Both sides of a robot's forearm are closed by the same cover, turned over: 1,600 a year. Behind it run a belt drive and cables, and it carries a socket for the user.

Datum: the wrist's pivot axis on the forearm's rim; x to the rear, z outward.
- Rim: 47 mm radius round the pivot, 94 mm high, growing to 107 mm between x = 100 and 116; ends at x = 211.
- M4 threads: (−41.5, 0), (0, ±41.5), (82, ±41.5), (202, ±44).
- Pulley on the pivot: up to z = 8.8. Motor ends near x = 120: z = 9. A 36 × 44 mm board at (177, −2): z = 8, and its cables above.
- A mounting ear, 58 mm high, rises to z = 14 from x = 201 rearward.
- Socket: 31 × 11.6 mm flange, 9 mm neck, two M2.5 screws 25 mm apart along the flange; faces forward, plug and cable behind it.
- Limit: 90 mm from the forearm's axis, which lies 43 mm under the rim.
- V-0 and IP40.

The cover is low where only the belt runs and high where cables and socket need room. Round the pivot it is 12.5 mm deep, which leaves 1.2 mm over the pulley. From x = 110 a raised panel stands 30 mm over the rim and falls to 19 mm at the rear. Its corners are 80 mm from the forearm's axis, inside the 90.

The panel's front wall faces forward and carries the socket, at y = 22.5 and z = 19.5. On the other half a ramp leads up to the panel.

I mould it in PC-ABS V0 with a 2.5 mm wall. The socket's holes run across the direction of draw, so they are drilled afterwards, which saves a slide in the mould. The rear wall is notched round the ear with a gap of 0.4 mm, too narrow for the 1 mm wire of IP40. Seven screws sit in notches, with their heads on a 2.5 mm floor right on the rim.

CAD program (CadQuery, mm):

```python
"""Forearm cover."""

import math
import cadquery as cq


def polar(r, degrees, centre=(0, 0)):
    return centre[0] + r * math.cos(math.radians(degrees)), centre[1] + r * math.sin(math.radians(degrees))


def grid(xs, ys):
    return [(x, y) for x in xs for y in ys]


DRAFT = 0.02  # 1.15 degrees, outside
COVER_WALL = 2.5
FORK_HIGH = 53.5
FORK_R = 47
FORK_STEP = (100, 116)
J5_RIM = 43
J5_OUTSIDE = 55.5
PANEL_X, PANEL_Y, PANEL_FLAT = (110, 209), (73, 62), 33  # the raised panel of the forearm covers


def corners(*points):
    """The circles (x, y, r) that round the corners (x, y, r) of a counter-clockwise polygon; r is negative in a hollow."""
    circles = []
    for before, (x, y, r), after in zip((points[-1], *points), points, (*points[1:], points[0])):
        u, v = (cq.Vector(p[0] - x, p[1] - y, 0).normalized() for p in (before, after))
        centre = cq.Vector(x, y, 0) + (u + v) * (r / u.cross(v).Length)
        circles.append((centre.x, centre.y, math.copysign(r, v.cross(u).z)))
    return circles


def oblong(x0, x1, y0, y1, r):
    return corners((x0, y0, r), (x1, y0, r), (x1, y1, r), (x0, y1, r))


def outline(plane, height, circles, grow=0.0, least=0.6):
    """A band laid counter-clockwise round circles (x, y, r), grown by so much all round, at a height over a plane."""
    normals = [math.degrees(math.atan2(b[1] - a[1], b[0] - a[0]) - math.acos((a[2] - b[2]) / math.dist(a[:2], b[:2])))
               for a, b in zip(circles, (*circles[1:], circles[0]))]
    arcs = []
    for (x, y, r), enter, leave in zip(circles, (normals[-1], *normals), normals):
        sweep = (leave - enter) % 360 if r > 0 else -((enter - leave) % 360)
        size = math.copysign(max((r + grow) * math.copysign(1, r), least), r)
        centre = (x, y)
        if abs(size - r - grow) > 1e-9:
            centre = polar((r + grow - size) / math.cos(math.radians(sweep / 2)), enter + sweep / 2, (x, y))
        arcs.append([polar(size, enter + sweep * f, centre) for f in (0, 0.5, 1)])
    band = cq.Workplane(plane).workplane(offset=height).moveTo(*arcs[0][0])
    for (_, middle, end), following in zip(arcs, (*arcs[1:], arcs[0])):
        band = band.threePointArc(middle, end).lineTo(*following[0])
    return band.wire().val()


def loft(wires, ruled=False):
    return cq.Workplane(obj=cq.Solid.makeLoft(wires, ruled))


def drafted(circles, z0, z1, grow=0.0, draft=DRAFT, edge=0):
    """Widest at z0, and narrowing toward z1; edge rounds the upper rim."""
    solid = loft([outline("XY", z0, circles, grow), outline("XY", z1, circles, grow - draft * abs(z1 - z0))], ruled=True)
    return solid.faces(">Z").edges().fillet(edge) if edge else solid


CLEARANCE = {2.5: 2.9, 4: 4.5}
FORK_EAR = (201, 29, 57)
EAR_GAP = 0.4


def forearm_cover_skin(grow=0.0):
    """Seen from outside, with the notch for the socket toward +y; z runs out from the fork's rim."""
    low, (x0, rear), (y0, y1), foot = J5_OUTSIDE - J5_RIM, PANEL_X, (y - J5_RIM for y in PANEL_Y), grow / 4
    ear_half, ear_top = FORK_EAR[1] + EAR_GAP, FORK_EAR[2] + EAR_GAP - J5_RIM
    shape = [(0, 0, FORK_R), *corners(
        (0, -FORK_R, 1), (FORK_STEP[0], -FORK_R, 15), (FORK_STEP[1], -FORK_HIGH, 15), (rear + 9, -FORK_HIGH, 1),
        (rear + 9, FORK_HIGH, 1), (FORK_STEP[1], FORK_HIGH, 15), (FORK_STEP[0], FORK_R, 15), (0, FORK_R, 1))[1:7]]

    def ridge(x, top):
        return outline("YZ", x, corners(
            (-FORK_HIGH - 3, -9, 1), (FORK_HIGH + 3, -9, 1), (FORK_HIGH + 3, 5, 3),
            (PANEL_FLAT, top, 6), (-PANEL_FLAT, top, 6), (-FORK_HIGH - 3, 5, 3)), grow)

    ramp = [(35, low - 2.5), (52, low + 0.2), (70, low + 3), (88, low + 8.5), (x0 + 1, y0 - 0.6), (x0 + 5, y0 - 0.7)]

    def slope(x, top):
        return outline("YZ", x, corners(
            (-FORK_HIGH - 2, -8, 1), (12, -8, 1), (3, top, 4),
            (-PANEL_FLAT - (y0 - top) * 0.6, top, 5), (-FORK_HIGH - 2, 4, 3)), grow)

    skin = loft([ridge(x0 - grow, y0), ridge(rear + 6, y1 - 0.7)], ruled=True)
    skin = skin.intersect(drafted(oblong(x0, 300, -80, 80, 2), -10, 40, grow - 0.1))
    skin = skin.union(loft([slope(x, top) for x, top in ramp[:-1]]))
    if grow < 0:  # inside, the ramp runs on into the panel
        skin = skin.union(loft([slope(x, top) for x, top in ramp[-2:]]))
    skin = skin.intersect(drafted(shape, foot, 45, grow - 0.3, 0.03))
    skin = skin.union(drafted(
        [shape[0], shape[1], (x0 + 8, -FORK_R - 1, 4.5), (x0 + 8, FORK_R + 1, 4.5), shape[-1]],
        foot, low + grow, grow, 0.05, edge=4 + grow))
    skin = skin.intersect(drafted(oblong(-90, rear + grow, -80, 80, 2), -1, 45))
    if grow < 0:  # the rear wall stands on the fork's rim, and is notched closely round its ear
        skin = skin.union(drafted(oblong(rear - 8, rear + 3, -ear_half, ear_half, 1), ear_top, foot, draft=-0.01))
    return skin


FORK_COVER_SCREWS = [(-41.5, 0), *grid((0, 82), (-41.5, 41.5)), *grid([202], (-44, 44))]


def notch(at, way, grow=0.0):
    """The pocket of a screw, open toward the cover's edge."""
    return drafted([(*at, 4.5), (*polar(22, way, at), 5.5)], COVER_WALL - (COVER_WALL + 2) * (grow > 0), 50, grow, -0.03)


def shell_halves(skin, screws):
    """A cover's outside, and the room inside it, with its seat at z = 0; screws: (place, the way its notch opens)."""
    outside, room = skin(0), skin(-COVER_WALL)
    for at, way in screws:
        outside = outside.cut(notch(at, way))
        room = room.cut(notch(at, way, 2))
    return outside, room


def across(points):
    return [(p, math.copysign(90, p[1]) if p[1] else 180) for p in points]


SOCKET_WALL = cq.Plane((PANEL_X[0] + 0.6, 22.5, 19.5), (0, 1, 0), (-1, 0, 0))
SOCKET_SCREWS = grid((-12.5, 12.5), [0])

outside, room = shell_halves(forearm_cover_skin, across(FORK_COVER_SCREWS))
shell = outside.cut(room)

# cover screws
shell = shell.cut(
    cq.Workplane("XY", origin=(0, 0, COVER_WALL))
    .pushPoints(FORK_COVER_SCREWS)
    .circle(CLEARANCE[4] / 2)
    .extrude(-COVER_WALL - 1)
)

# user socket
shell = shell.cut(cq.Workplane(SOCKET_WALL).workplane(offset=0.5).circle(9.5 / 2).extrude(-4.5))

# socket screws
shell = shell.cut(
    cq.Workplane(SOCKET_WALL)
    .workplane(offset=0.5)
    .pushPoints(SOCKET_SCREWS)
    .circle(CLEARANCE[2.5] / 2)
    .extrude(-4.5)
)

result = shell
```
